Inside the hull of a tracked robot, the electrics need a floor above the battery. Take x from the centre line, y forward from the machine's middle and z up from the ground: the hull is 330 mm wide inside, its front wall lies at y 590, the battery's top is at z 218, and the battery's leads rise at y 0 to 30. The floor holds two motor drivers centred at (±108, 335), each on four M4 screws at 78 × 110; a circuit board at (0, 325) on six M3 at x ±45, y 265, 325 and 385; a converter's carrier on M4 at (±43, 240); and, on pairs of M4 along x, a contactor at (20, 480), 68 apart, and fuses and a bus bar at (-10, 548), (88, 442) and (-85, 480), 82 apart. Two cable ties hold the leads at (-151, 170) and (-151, 425). All this weighs about 3 kg and shakes with the tracks; 25 are needed a year.

Everything stands on one level, so the shelf is a flat plate, 330 × 478 × 5 mm, laser-cut from 5052, which welds well to a hull of the same alloy. It fills the width between the hull's sides and is welded to them, so it needs no brackets.

With its underside at z 220 it clears the battery by 2 mm. Its front edge stops at y 588, just short of the front wall. Its rear edge lies at y 110, which leaves the space behind it open for the battery's leads.

The load is small; the threads set the thickness. Five millimetres give an M4 screw seven turns, so 18 M4 and six M3 holes are tapped straight into the plate, and nobody has to reach a nut above the battery. Two pairs of 5.5 mm holes, 12 mm apart, take the cable ties.

The part in CadQuery (millimetres):

```python
"""Hull shelf. x and y as in the hull; z = 0 is its underside, 220 above the ground."""

import cadquery as cq

CLEAR = {3: 3.4, 4: 4.5, 5: 5.5, 6: 6.6, 8: 9, 10: 11, 16: 18}
SIDES = (-1, 1)  # left, right
HULL_X = 170
HULL_T = 5
HULL_FRONT = 610
SHELF_TIES = ((-151, 170), (-151, 425))  # of the battery's leads
SHELF_Y = (110, HULL_FRONT - 22)
DRIVER_X = 108
DRIVER_Y = 335
DRIVER_FEET = (78, 110)
CONTACTOR_AT = (20, 480)
CONTACTOR_FEET = (68, 0)
FUSE_AT = (-10, 548)
SMALL_FUSE_AT = (88, 442)
FUSE_FEET = (82, 0)
BUS_AT = (-85, 480)
BUS_FEET = (82, 0)
SLED_HOLES = [(s * 43, 240) for s in SIDES]
MAIN_BOARD_AT, MAIN_BOARD_SIZE = (0, 325), (100, 130)
BOARD_INSET = 5


def corners(w, h, middle=(0, 0)):
    return sorted({(middle[0] + a * w / 2, middle[1] + b * h / 2) for a in SIDES for b in SIDES})


def shelf_units():
    """The screws of each unit on the shelf."""
    return [p for at, feet in (((-DRIVER_X, DRIVER_Y), DRIVER_FEET), ((DRIVER_X, DRIVER_Y), DRIVER_FEET), (CONTACTOR_AT, CONTACTOR_FEET), (FUSE_AT, FUSE_FEET), (SMALL_FUSE_AT, FUSE_FEET), (BUS_AT, BUS_FEET)) for p in corners(*feet, at)]


def board_holes(size, at=(0, 0)):
    w, h = (v - 2 * BOARD_INSET for v in size)
    return corners(w, h, at) + (corners(0, h, (at[0] - BOARD_INSET, at[1])) if w > h else corners(w, 0, at))


result = (
    cq.Workplane("XY")
    .moveTo(0, sum(SHELF_Y) / 2)
    .rect(2 * (HULL_X - HULL_T), SHELF_Y[1] - SHELF_Y[0])
    .pushPoints([p for tie in SHELF_TIES for p in corners(12, 0, tie)])
    .circle(CLEAR[5] / 2)
    .pushPoints(shelf_units() + SLED_HOLES)
    .circle(4 / 2)
    .pushPoints(board_holes(MAIN_BOARD_SIZE, MAIN_BOARD_AT))
    .circle(3 / 2)
    .extrude(HULL_T)
)
```
